Design the rear cross-beam of a palletizing robot's base, one for each of 400 stations a year. Taking the beam's middle as y = 0 and the floor as z = 0, it fills the height from 12 to 88.2 mm; two 82.55 mm square tubes are welded on top at y = ±167 mm, and levelling feet stand at y = ±329 mm in welded M16 bushes of 24.8 mm diameter, adjusted from above with a hexagon key. At each end a floor bracket is held to the beam's rear face by two M8 screws, 34 mm above the floor at y = 298 and 344 mm, and in the worst case one foot carries the whole loaded station, 360 kg.

One foot may take 360 × 9.81 = 3.5 kN, 121 mm outside the tube that loads the beam, which makes 430 N m. A closed section suits this, since it also resists twist when the floor is uneven.

Standard box tube of 152.4 x 76.2 mm fills the given height exactly. With its 7.94 mm wall the beam as a whole bends at only about 5 MPa. The foot also pushes on the middle of the underside, between the side walls: taken as a strip as wide as its span, that wall sees 1.5 × 3530 / 7.94² = 84 MPa, a little over a third of S235's yield. So the wall is there for the feet, and for the threads: it gives the bracket's M8 screws about one diameter, with no nuts inside a closed beam.

The tube is sawn to 742 mm, 42 mm past each foot, and drilled. A 25 mm hole in the underside takes the bush with 0.2 mm of play for welding. A second one straight above it, lightly countersunk, lets the key down to the foot. The four M8 holes are tapped through the rear wall. S235 is enough at this stress and welds well.

The model, in CadQuery:

```python
"""Rear outrigger. z = 0 is the beam's mid-height, 50.1 mm above the floor, and -x is the rear."""

import cadquery as cq

CLEARANCE = 12  # under the outriggers, on the levelling feet
BEAM_W, BEAM_H, BEAM_WALL, BEAM_R = 152.4, 76.2, 7.94, 9.5
REAR_BEAM_L = 742
FOOT_INSET, FOOT_ACCESS_D, FOOT_ACCESS_SINK = 42, 25, 26
BRACKET_INSET = 50
BRACKET_PITCH = 46
BRACKET_SCREW_Z = 34
BRACKET_SCREW_M = 8


def box_section(w, h, wall, r, length):
    outer = cq.Workplane("XY").box(w, length, h).edges("|Y").fillet(r)
    inner = cq.Workplane("XY").box(w - 2 * wall, length, h - 2 * wall).edges("|Y").fillet(r - wall)
    return outer.cut(inner)


length = REAR_BEAM_L

feet = [(0, end * (length / 2 - FOOT_INSET)) for end in (-1, 1)]
bracket_screws = [
    (end * (length / 2 - BRACKET_INSET) + side * BRACKET_PITCH / 2, BRACKET_SCREW_Z - CLEARANCE - BEAM_H / 2)
    for end in (-1, 1)
    for side in (-1, 1)
]

# An outrigger lies along y about its middle; its brackets are on -x.
result = (
    box_section(BEAM_W, BEAM_H, BEAM_WALL, BEAM_R, length)
    .copyWorkplane(cq.Workplane("XY", origin=(0, 0, BEAM_H / 2)))
    .pushPoints(feet)
    .cskHole(FOOT_ACCESS_D, FOOT_ACCESS_SINK, 90, depth=2 * BEAM_WALL)
    .copyWorkplane(cq.Workplane("XY"))
    .pushPoints(feet)
    .hole(FOOT_ACCESS_D, depth=BEAM_H)
    .copyWorkplane(cq.Workplane("YZ"))
    .pushPoints(bracket_screws)
    .hole(BRACKET_SCREW_M, depth=BEAM_W)
)
```
